Upper outer wall of the emptying station, seen from all sides. Datum: middle of the station's plan, on the floor.

- Above: a rim, 216 x 160 mm, corner radii 36 at −x and 18 at +x, underside z 256. Its spigot sits 2.7 mm in and reaches down to z 252.
- Below: the lower shell, top z 130, 213.4 x 157.4 mm outside. A step 1.2 mm in from its outside is 2 mm deep.
- Inside: a bag chamber stands on this part at z 130.4. Its top, at z 250.3, is 3.2 mm in from the rim's outline, and it narrows downward by 0.6°. Its 6.4 mm screw bosses point down at (−92, −35), (92, −49), (−92, 39) and (92, 62), onto columns that end at z 128.
- A 35 mm pipe rises at (−79, 1). The motor's seal and the leads of a bag switch pass through the middle. So do ribs under the chamber's floor, which hang down to z 123.8; they keep 13 mm in from the rim's outline and 9 mm from the axes of the screw bosses.

Suction of 0.2 bar pulls the lid down with 510 N and the rim beside it with 90 N more. All 600 N come through the rim. 60,000 a year.

The 600 N presses on a wall about 706 mm round and 2.6 mm thick: 600 / 1,836 = 0.33 MPa. Strength is no concern. The 2.6 mm is there to keep tall flat faces from bowing.

I mould the part in ABS as an open sleeve. It narrows downward by 0.6°, which joins the two given outlines and is also the draft.

At the foot a flange, 2.4 mm thick, turns inward. The bag chamber stands on it and the lower shell's columns lie under it, so the four screws clamp all three together. The bosses pass through 7 mm holes. The flange's opening leaves room for the chamber's ribs, the motor's seal and the switch's leads, and is widened round the pipe.

A spigot drops into the lower shell's step, and the outer wall stops 0.5 mm above it. This even shadow line hides small mismatches. A 0.3 mm ridge on the top edge welds the rim on.

CAD program (CadQuery, mm):

```python
"""Station shell. The upper shell: a sleeve with a flange that the bag chamber clamps.

The origin lies on the floor, 235 in front of the middle of the station's plan: y here is the brief's y + 235.
"""

import math
import cadquery as cq

DRAFT = 0.6  # degrees, on walls along a pull where no other draft is given
WALL = 2  # floor of the bag chamber
COVE = 1
BOSS = 6
RIDGE, RIDGE_W, RIDGE_SLOPE = 0.3, 0.7, 40  # energy director of an ultrasonic weld
STATION_W = 216
STATION_D = 160
STATION_Y = 155
STATION_CORNERS = 36, 18  # left, right
STATION_WALL = 2.6
SPLIT_Z = 130
RIM_FOOT = 256
STATION_POSTS = [(-92, 200), (92, 186), (-92, 274), (92, 297)]
RISER = (-79, 236)
RISER_D = 34
CHAMBER_Z = 132.4


def lean(height, draft=DRAFT):
    """How far a drafted wall leans over a height."""
    return height * math.tan(math.radians(draft))


def station_plan(inset):
    """The station's outline, drawn in all round by inset."""
    left, right = STATION_CORNERS
    return (
        cq.Sketch()
        .rect(STATION_W - 2 * inset, STATION_D - 2 * inset)
        .vertices("<X")
        .fillet(left - inset)
        .reset()
        .vertices(">X")
        .fillet(right - inset)
        .reset()
    )


def prism(inset, z0, z1, draft=DRAFT):
    """An extrusion that has the station's outline, less inset, at z0 and leans in toward z1."""
    return (
        cq.Workplane("XY", origin=(0, STATION_Y + STATION_D / 2, z0))
        .placeSketch(station_plan(inset))
        .extrude(z1 - z0, taper=draft)
    )


def taper(z):
    """The shells narrow downward from the rim."""
    return lean(RIM_FOOT - z)


CHAMBER_FLOOR = CHAMBER_Z - WALL

shell = prism(0, RIM_FOOT - RIDGE, SPLIT_Z + 0.5)
# spigot, which leaves a shadow line
shell = shell.union(prism(taper(SPLIT_Z) + 1.35, SPLIT_Z + 0.5, SPLIT_Z - 2, 0))

cavity = prism(STATION_WALL, RIM_FOOT, CHAMBER_FLOOR).faces("<Z").edges().fillet(COVE)
shell = shell.cut(cavity)

# The energy director of the weld, narrowing to its crest from both sides
ridge = prism(1.4, RIM_FOOT - RIDGE, RIM_FOOT, RIDGE_SLOPE).cut(
    prism(1.4 + RIDGE_W - lean(RIDGE, RIDGE_SLOPE), RIM_FOOT, RIM_FOOT - RIDGE, RIDGE_SLOPE)
)
shell = shell.union(ridge)

# Opening in the floor, with room for the riser and lands around the posts
floor = cq.Workplane("XY", origin=(0, 0, CHAMBER_FLOOR))
depth = CHAMBER_FLOOR - (SPLIT_Z - 2)
opening = (
    prism(12, CHAMBER_FLOOR, SPLIT_Z - 2, 0)
    .union(floor.pushPoints([RISER]).circle((RISER_D + 8) / 2).extrude(-depth))
    .cut(floor.pushPoints(STATION_POSTS).circle(14 / 2).extrude(-depth))
)
shell = shell.cut(opening)
shell = shell.cut(floor.pushPoints(STATION_POSTS).circle((BOSS + 1) / 2).extrude(-depth))

result = shell
```
